This is the front half of the cover round a small robot's left upper arm, and with the rear half, which meets it at y = 0, it also holds the arm to the trunk when a child tugs the hand sideways with 10 N, 153 mm below the shoulder. From the shoulder axis at the arm's middle (x outward, y backward, z up, in mm), a fixed journal of 32 diameter runs from the trunk's side at x = −30 to x = −23.8, with a 36 rim from −25.8 on, and only its crown, 8.6 wide, runs on to x = −8.5; the arm's link has cheeks at x = −23.5 to −20 and 18.7 to 24.3, 17.6 deep and joined by a web 10 deep from z = −29 to −13, with a screw hole in front at (21.5, −8.8, −20). The elbow axis is at z = −49; on it the head of the elbow horn's screw, 4 in diameter, stands 0.8 out of the inner cheek, and the head of the elbow's pivot, 5 in diameter, 0.4 out of the outer one. The forearm, between x = −17.2 and 18.2 beside the cheeks and with its front 9.7 from that axis, folds 135° forward; ten a year.

Taken about the rim's far side, the tug is 10 N x (153 + 17) / 34 = 50 N on the rim. The shell therefore ends in a half collar, 40.4 mm outside, with a 32.8 mm bore and a 36.8 mm groove. That leaves 0.4 mm round the journal and on each side of the rim, so the arm turns freely until it is pulled.

A forearm folded to 135° lies at 45°. The front is cut away on a parallel bevel, whose plane crosses y = 0 at 15 mm above the elbow, which puts it 10.6 mm from the axis and 0.9 mm off the forearm. Only the two sides run on down over the cheeks.

Inside, pads bear on the cheeks' front faces, and one screw at the outer cheek holds the shell.

It is filament-printed in PLA with a 2.4 mm wall, lying on its rim with the outside up, so that the supports mark only the inside. The rim stands 0.1 mm back from the seam, so the halves close without forcing.

The model, in CadQuery:

```python
"""Left upper arm front."""

import math
import cadquery as cq

PLAY = 0.2  # round the arm's link, except where the pads bear on it
SEAM = 0.1  # each shell half stands back from its parting plane
CLEAR, HEAD_ROOM = 2.5, 4.8  # for the small thread-forming screws, ISO 7049
UPPER_L = 49
ARM_INNER_CHEEK, ARM_OUTER_CHEEK, ARM_LINK_W, ARM_LINK_NECK = (-23.5, -20), (18.7, 24.3), 17.6, 15
ARM_WEB_Z = (-29, -13)
ARM_WEB_Y = 5
SHOULDER_BLOCK_X = -9.5
SHOULDER_BLOCK_END = -20
UPPER_ROWS = [(-53, -26.2, 27, -13.5, 13.5, 6), (-38, -26.2, 27, -14, 14.5, 6), (-20, -26.2, 27, -16.5, 17.5, 4.5), (0, -26.2, 27, -20.5, 20.5, 3.4),
              (9, -26.2, 24, -19.5, 19.5, 3), (16, -25, 18, -15, 15, 2.8), (20.5, -19, 9, -8, 8, 2.5), (21.5, -12, 2, -3.5, 3.5, 2.3)]
ARM_WALL, COLLAR_R, COLLAR_X, FORK_GAP = 2.4, 20.2, -28, (-17.6, 18.5)
JOURNAL_R = 16
JOURNAL_RIM_R = 18
JOURNAL_RIM_X = (-25.8, -23.8)
JOURNAL_PLAY = 0.4  # on the radius and on each side of the rim
SPOUT_X = (-37, -8.5)
ARM_SCREW_X, ARM_SCREW_Z, ARM_SCREW_SEAT = (-21, 21.5), -20, 13.2  # inner and outer cheek
ELBOW_RELIEF, ELBOW_NOTCH_TOP = 15, -30  # the bevel that lets the elbow fold to 135 degrees
PIVOT_HEAD_D = 5


def block(x, y, z):
    """A box between the limits x, y and z."""
    middle = tuple(sum(span) / 2 for span in (x, y, z))
    return cq.Workplane("XY", origin=middle).box(*(abs(b - a) for a, b in (x, y, z)))


def both(half, middle=0):
    return middle - half, middle + half


def post(start, d, length):
    """A cylinder along x from its start."""
    return cq.Workplane("YZ", origin=start).circle(d / 2).extrude(length)


def profile(points, x):
    """A prism of the side view (y, z) between the limits x."""
    return cq.Workplane("YZ", origin=(x[0], 0, 0)).polyline(points).close().extrude(x[1] - x[0])


def fold(wall):
    """The side view of the bevel at the elbow."""
    return [(-30, wall + ELBOW_RELIEF + 30 - UPPER_L), (-30, -70), (0, -70), (0, wall + ELBOW_RELIEF - UPPER_L)]


def quarter(n, count=11):
    """Points at even steps on a quarter of the unit superellipse: n = 2 is a circle, 8 nearly a square."""
    fine = [(abs(math.cos(t)) ** (2 / n), math.sin(t) ** (2 / n)) for t in (k * math.pi / 800 for k in range(401))]
    run = [0]
    for a, b in zip(fine, fine[1:]):
        run.append(run[-1] + math.dist(a, b))
    points = []
    for k in range(count):
        s = run[-1] * (k + 0.5) / count
        i = sum(r <= s for r in run) - 1
        t = (s - run[i]) / (run[i + 1] - run[i])
        points.append(tuple(a + (b - a) * t for a, b in zip(fine[i], fine[i + 1])))
    return points


def section(z, x0, x1, y0, y1, n):
    arc = quarter(round(n, 2))
    ring = [(sx * u, sy * v) for sx, sy in ((1, 1), (-1, 1), (-1, -1), (1, -1)) for u, v in arc[::sx * sy]]
    points = [cq.Vector((x0 + x1 + u * (x1 - x0)) / 2, v * (y1 if v > 0 else -y0), z) for u, v in ring[8:] + ring[:8]]
    return cq.Wire.assembleEdges([cq.Edge.makeSpline(points, periodic=True, parameters=list(range(len(points) + 1)))])


def even(rows, count):
    """Rows at even steps, on curves that pass through the given ones and never overshoot them."""
    steps = [math.hypot(b[0] - a[0], max(abs(v - u) for u, v in zip(a[1:5], b[1:5]))) for a, b in zip(rows, rows[1:])]
    rates = [[(v - u) / h for u, v in zip(a, b)] for a, b, h in zip(rows, rows[1:], steps)]
    slopes = [rates[0], *([2 * p * q / (p + q) if p * q > 0 else 0 for p, q in zip(a, b)] for a, b in zip(rates, rates[1:])), rates[-1]]
    out = []
    for i in range(count):
        s, k = i * sum(steps) / (count - 1), 0
        while k < len(steps) - 1 and s > steps[k]:
            s, k = s - steps[k], k + 1
        t, h = s / steps[k], steps[k]
        out.append([(1 + 2 * t) * (1 - t) ** 2 * a + t * (1 - t) ** 2 * h * p + t * t * (3 - 2 * t) * b + t * t * (t - 1) * h * q
                    for a, b, p, q in zip(rows[k], rows[k + 1], slopes[k], slopes[k + 1])])
    return out


def body(rows, count):
    """A smooth solid along z through rows (z, x0, x1, y0, y1, n)."""
    return cq.Workplane(obj=cq.Solid.makeLoft([section(*row) for row in even(rows, count)]))


def room(rows, wall, count):
    """The hollow that leaves a wall inside body(rows): open below and roofed above."""
    fine, inner = even(rows, 400), []
    for row in fine[::7]:
        if row[0] < rows[-1][0] - wall - 0.1:
            near = [(other, math.sqrt(wall**2 - (other[0] - row[0]) ** 2)) for other in fine if abs(other[0] - row[0]) < wall]
            inner.append([row[0], *(sign * min(sign * other[i] - reach for other, reach in near) for i, sign in ((1, -1), (2, 1), (3, -1), (4, 1))), row[5]])
    inner[0][0] -= 0.5
    return body(inner, count)


hollow = (
    room(UPPER_ROWS, ARM_WALL, 20)
    .union(post((COLLAR_X - 1, 0, 0), 2 * (JOURNAL_R + JOURNAL_PLAY), SPOUT_X[1] - COLLAR_X + 2))
    .union(post((JOURNAL_RIM_X[0] - JOURNAL_PLAY, 0, 0), 2 * (JOURNAL_RIM_R + JOURNAL_PLAY), JOURNAL_RIM_X[1] - JOURNAL_RIM_X[0] + 2 * JOURNAL_PLAY))
)
for x in ARM_SCREW_X:  # pads that bear on the cheeks
    hollow = hollow.cut(block(both(3.9, x), (-25, -ARM_LINK_W / 2), both(4, ARM_SCREW_Z)))
hollow = hollow.cut(profile(fold(ARM_WALL * math.sqrt(2)), (FORK_GAP[0] - 1.2, FORK_GAP[1] + 1.2)))

collar = post((COLLAR_X, 0, 0), 2 * COLLAR_R, 14).faces("<X").edges().chamfer(1)

shell = (
    body(UPPER_ROWS, 20)
    .union(collar)
    .cut(hollow)
    .cut(block(both(40), (-SEAM, 40), (-70, 40)))
    .cut(block((ARM_INNER_CHEEK[0] - PLAY, ARM_OUTER_CHEEK[1] + PLAY), both(ARM_WEB_Y + PLAY), (-70, ARM_WEB_Z[1] + PLAY)))
    .cut(block((ARM_INNER_CHEEK[0] - PLAY, FORK_GAP[0] + PLAY), both(ARM_LINK_W / 2), (-70, ARM_WEB_Z[1] + PLAY)))
    .cut(block((ARM_INNER_CHEEK[0] - PLAY, SHOULDER_BLOCK_X + PLAY), both(ARM_LINK_NECK / 2 + PLAY), (SHOULDER_BLOCK_END - PLAY, 0)))
    .cut(block((ARM_OUTER_CHEEK[0] - PLAY, ARM_OUTER_CHEEK[1] + PLAY), both(ARM_LINK_W / 2), (-70, ARM_WEB_Z[1] + PLAY)))
    .cut(block((ARM_INNER_CHEEK[0] - 1.1, 0), both(2.4), (-70, 3 - UPPER_L)))  # the elbow horn's screw
    .cut(post((ARM_OUTER_CHEEK[1], 0, -UPPER_L), PIVOT_HEAD_D + 1, 1))  # the head of the elbow's pivot
    .cut(profile(fold(0), FORK_GAP))
    .cut(profile([(-30, -22), (-30, -70), (-2, -70), (-2, -53)], both(40)))
    .cut(block((FORK_GAP[0] - 2, ARM_OUTER_CHEEK[0]), (-30, 0), (-70, ELBOW_NOTCH_TOP)))
)

# clearance hole from the screw's seat, counterbored back to the outside
seat = cq.Workplane("XZ", origin=(ARM_SCREW_X[1], -ARM_SCREW_SEAT, ARM_SCREW_Z))
shell = shell.cut(seat.circle(CLEAR / 2).extrude(-ARM_SCREW_SEAT)).cut(seat.circle(HEAD_ROOM / 2).extrude(12))

result = shell
```
